On the back of a harvester head a hinged hood covers valves and hoses, and this part closes its right side against branches. Measured behind and below the hinge axis and out from the centre plane, it joins the hood's back along an upright edge (249 behind, 145 out, from 141 to 495 below), along a sloping edge from the top of that one to 149 behind, 135 out and 16 below, and from there along its roof, 16 below; a fixed skirt's upper edge slants from 249 behind, 145 out and 744 below to 144 behind, 280 out and 1,061 below, a recess for hoses reaches 213 out between 495 and 744 below, and an M12 bolt holds the hood at 280 out, 9 behind and 841 below. The lamp of the control module inside, 29 behind, 76 out and 906 below, is read through a plugged hole 172 behind, 244 out and 766 below. The hood swings up past its top by hand, so it should be light; 60 a year.

The hood is lifted by hand but meets branches, so I take mild steel of 4, which dents before it cracks and can be beaten out again.

One sheet with two bends makes the whole side: an upright flat 280 from the centre, a slanting flat that runs in to the hood's back, and a sloping one that closes the corner under the roof. Sloped faces let branches slide off, and the bends stiffen the sheet without ribs. The inner radius is 6. The third edge, where the upright and the sloping flat meet, is closed by a weld.

The slanting flat is notched for the hose recess. Its lower edge follows the skirt 9 higher up; because the edge is steep, the real gap is only about 4, enough to swing clear.

A hole of 13.5 gives the M12 bolt some play for a hood that never shuts in quite the same place. A second hole, of 22, takes a rubber plug. The outline and both holes are laser cut before bending.

The model, in FreeCAD:

```python
"""Right hood side.

x runs forward, z up, and the right side is at negative y. The hinge axis lies at x = -36, z = 1531, the centre plane at y = 0.
"""

import FreeCAD as App
import Part
from FreeCAD import Vector
from math import degrees, tan

SEAM = 0.03
RIGHT = -1
CLEAR = {12: 13.5}
HOOD_SKIN, HOOD_BEND = 4, 6
HOOD_FRONT, HOOD_CORNER, HOOD_BACK = (-22, 280), (-180, 280), (-285, 145)
HOOD_TOP, HOOD_EAVE, HOOD_LIP, HOOD_SILL = 1515, 1390, 1036, 787
RECESS_Y = 213
HOOD_GAP = 3
HOOD_SCREW = (-45, RIGHT * HOOD_FRONT[1], 690)
PLUG = 22
PLUG_AT = (45, 765)


def rod(d, start, end):
    return Part.makeCylinder(d / 2, (end - start).Length, start, end - start)


def normal_of(points):
    total = Vector()
    for a, b in zip(points[1:], points[2:]):
        total = total + (a - points[0]).cross(b - points[0])
    return total.normalize()


def polygon_face(points):
    return Part.Face(Part.makePolygon(points + points[:1]))


def folded(facets, bends, thick, radius, inside, beside):
    """Sheet metal whose outer skin is these flat facets, all facing away from inside. bends: the facet that each bent one
    is bent off; other shared edges, and those shared with the facets beside, are left as seams to weld."""
    def edges_of(points):
        return list(zip(points, points[1:] + points[:1]))

    def same(one, other):
        return (one[0] - other[0]).Length + (one[1] - other[1]).Length < 0.1

    skins = []
    for facet in facets + beside:
        points = [Vector(*p) for p in facet]
        flip = normal_of(points).dot(points[0] - inside) < 0
        skins.append(points[::-1] if flip else points)
    normals, flats, ends = [normal_of(s) for s in skins], [], {}

    for k, points in enumerate(skins[:len(facets)]):
        lines = []
        for edge in edges_of(points):
            way = (edge[1] - edge[0]).normalize()
            inward, back = normals[k].cross(way), 0
            mate = next((j for j, s in enumerate(skins) if any(same(edge, f[::-1]) for f in edges_of(s))), None)
            if mate is not None:
                half = tan(normals[k].getAngle(normals[mate]) / 2)
                bent = bends.get(k) == mate or bends.get(mate) == k
                back = (radius + thick) * half if bent else thick * half + SEAM
            lines.append((edge[0] + inward * back, edge[1] + inward * back, way, inward, mate))
        corners = []
        for a, b in zip(lines[-1:] + lines, lines):
            corners.append(a[1] + a[2] * ((b[0] - a[1]).dot(b[3]) / a[2].dot(b[3])))
        for i, line in enumerate(lines):
            ends[k, line[4]] = (corners[i], corners[(i + 1) % len(lines)], line[2])
        flats.append(polygon_face(corners).extrude(normals[k] * -thick))

    for k, j in bends.items():
        (a, b, way), (c, d, _) = ends[j, k], ends[k, j]
        start = a + way * max(0, (d - a).dot(way))
        end = b + way * min(0, (c - b).dot(way))
        centre = start - normals[j] * (radius + thick)
        section = polygon_face([start, end, end - normals[j] * thick, start - normals[j] * thick])
        angle = degrees(normals[j].getAngle(normals[k]))
        flats.append(section.revolve(centre, normals[j].cross(normals[k]), angle))
    return flats[0].fuse(flats[1:], 0.001).removeSplitter()


def flipped(facet):
    return [(x, -y, z) for x, y, z in facet]


def spanning(half):
    """A whole facet from its left half."""
    return half + flipped(half)[::-1]


def at(point, z, side=1):
    return (point[0], side * point[1], z)


side = RIGHT
run = Vector(*HOOD_CORNER, 0) - Vector(*HOOD_BACK, 0)
ridge = (-185, 135)
hip = (ridge[0] + run.x * (HOOD_CORNER[1] - ridge[1]) / run.y, HOOD_CORNER[1])
jamb = (HOOD_BACK[0] + run.x * (RECESS_Y - HOOD_BACK[1]) / run.y, RECESS_Y)
waist = 470
gap = HOOD_GAP * 3
low = gap + waist

# The facets of the outer skin: corner, side and roof
skin = [
    [at(HOOD_CORNER, low, side), at(HOOD_CORNER, HOOD_EAVE, side), at(HOOD_BACK, HOOD_EAVE, side),
     at(HOOD_BACK, HOOD_LIP, side), at(jamb, HOOD_LIP, side), at(jamb, HOOD_SILL + gap, side),
     at(HOOD_BACK, HOOD_SILL + gap, side)],
    [at(HOOD_CORNER, low, side), at(HOOD_CORNER, HOOD_EAVE, side), at(hip, HOOD_TOP, side),
     at(HOOD_FRONT, HOOD_TOP, side), at(HOOD_FRONT, 585, side),
     (-105, side * HOOD_FRONT[1], waist + 30), (-150, side * HOOD_FRONT[1], low + 3)],
    [at(HOOD_CORNER, HOOD_EAVE, side), at(HOOD_BACK, HOOD_EAVE, side), at(ridge, HOOD_TOP, side), at(hip, HOOD_TOP, side)],
]
# The back of the hood, which is welded to this piece
back_skin = [
    spanning([at(HOOD_BACK, HOOD_LIP), at(HOOD_BACK, HOOD_EAVE)]),
    spanning([at(HOOD_BACK, HOOD_EAVE), at(ridge, HOOD_TOP)]),
    spanning([at(ridge, HOOD_TOP), at(hip, HOOD_TOP), at(HOOD_FRONT, HOOD_TOP)]),
]

sheet = folded(skin, {1: 0, 2: 0}, HOOD_SKIN, HOOD_BEND, Vector(0, 0, 1000), back_skin)

x, y, z = HOOD_SCREW
sheet = sheet.cut(rod(CLEAR[12], Vector(x, 0, z), Vector(x, 2 * y, z)))

# The plug hole goes square through the corner facet
way = Vector(run.x, -run.y, 0).normalize()
out = Vector(way.y, -way.x, 0)
plug = Vector(*at(HOOD_CORNER, PLUG_AT[1], side)) - way * PLUG_AT[0]
sheet = sheet.cut(rod(PLUG, plug + out, plug - out * (HOOD_SKIN + 1)))

result = sheet
Part.show(result)
```
